At each of the eight corners of a glazed cabinet, three aluminium tubes, 20 mm square with a 16.4 mm bore, meet at right angles and must be joined by hand tools, square and without welding. From the corner's centre, each tube starts 10 mm away. Under the lower corners goes an adhesive foot, 12.7 mm square and 6 mm high, that must leave the frame 5 mm above the bench; the upper corners must keep the feet of a second cabinet, about 10 mm square at their tips, from sliding off. With two loaded cabinets stacked, their shelves drawn out and doors open, a foot presses with up to 350 N. At the front, soft foam squeezed by 2 mm seals against one upright outer face. The cabinet is sometimes heated to 70 °C. One part for all eight places is wanted, 8,000 a year.

At 8,000 a year, a moulding in glass-filled PA6 pays for its tool, and it stays stiff at 70 °C.

The part is a 20 mm cube with three spigots, 16 mm square and 22 mm long. A plain spigot with draft would fit only at its root. Each face therefore has two narrow ribs whose crests run parallel, 16.5 mm across, and crush by 0.1 mm in the bore; the last 4 mm taper as a lead-in.

All three spigots are cored, with walls of about 1.5 mm. The upright core runs on into the cube so that no thick lump is left to sink. It stops 2.5 mm above a pocket in the end face, 13.2 mm square and 1 mm deep. The pocket sets a foot to 5 mm of height below and catches another cabinet's foot above. Under 350 N its floor sees about 16 MPa.

Draft of 0.5° moves an outer face by 0.17 mm at most, little against the foam's 2 mm.

The part in build123d (millimetres):

```python
"""Body corner."""

from build123d import *

TUBE = 20
EDGE_R = 0.5
WALL = 1.8
BORE = TUBE - 2 * WALL
DRAFT, CORNER_WALL = 0.5, 2.5
SPIGOT, SPIGOT_L, SPIGOT_CORE = 16, 22, 13
RIB_W, RIB_PITCH, RIB_GRIP, RIB_LEAD, RIB_LEAD_ANGLE = 0.6, 8, 0.1, 4, 10  # knock-in ribs on the spigots
POCKET = 13.2
POCKET_D = 1


def spigot():
    """Stands on a corner block's +z face. The parallel crests of its ribs grip the tube's bore and hold the tube square."""
    with BuildPart() as crests:
        with BuildSketch(Plane.XY.offset(TUBE / 2)):
            Rectangle(BORE + RIB_GRIP, BORE + RIB_GRIP)
        extrude(amount=SPIGOT_L - RIB_LEAD)
        extrude(crests.faces().sort_by(Axis.Z)[-1], RIB_LEAD, taper=RIB_LEAD_ANGLE)
    with BuildPart() as ribs:
        for turn in (0, 90):
            with BuildSketch(Plane.XY.offset(TUBE / 2).rotated((0, 0, turn))):
                with GridLocations(RIB_PITCH, 0, 2, 1):
                    Rectangle(RIB_W, TUBE)
            extrude(amount=SPIGOT_L, taper=DRAFT)
        add(crests.part, mode=Mode.INTERSECT)
    with BuildPart() as plug:
        with BuildSketch(Plane.XY.offset(TUBE / 2)):
            RectangleRounded(SPIGOT, SPIGOT, 2)
        extrude(amount=SPIGOT_L, taper=DRAFT)
        add(ribs.part)
    return plug.part


def spigot_core(into_block):
    with BuildPart() as core:
        with BuildSketch(Plane.XY.offset(TUBE / 2 + SPIGOT_L)):
            RectangleRounded(SPIGOT_CORE, SPIGOT_CORE, 1)
        extrude(amount=-SPIGOT_L - into_block, taper=DRAFT)
        fillet(core.edges().group_by(Axis.Z)[0], EDGE_R)
    return core.part


def corner_block(free_faces):
    """The cube of a corner, with draft on the faces that carry no spigot."""
    with BuildPart() as block:
        Box(TUBE, TUBE, TUBE)
        faces = [f for f in block.faces() if f.normal_at() in map(Vector, free_faces)]
        draft(faces, Plane.XY.offset(TUBE / 2), -DRAFT)
    return block.part


TO_X, TO_Y = Rot(0, 90, 0), Rot(-90, 0, 0)

with BuildPart() as corner:
    add(corner_block([(-1, 0, 0), (0, -1, 0)]))
    with Locations(Location(), TO_X, TO_Y):
        add(spigot())
    add(spigot_core(TUBE - POCKET_D - CORNER_WALL), mode=Mode.SUBTRACT)
    with Locations(TO_X, TO_Y):
        add(spigot_core(CORNER_WALL / 2), mode=Mode.SUBTRACT)
    with BuildSketch(Plane.XY.offset(-TUBE / 2)):
        RectangleRounded(POCKET, POCKET, 1)
    extrude(amount=POCKET_D, taper=3, mode=Mode.SUBTRACT)

result = corner.part
```
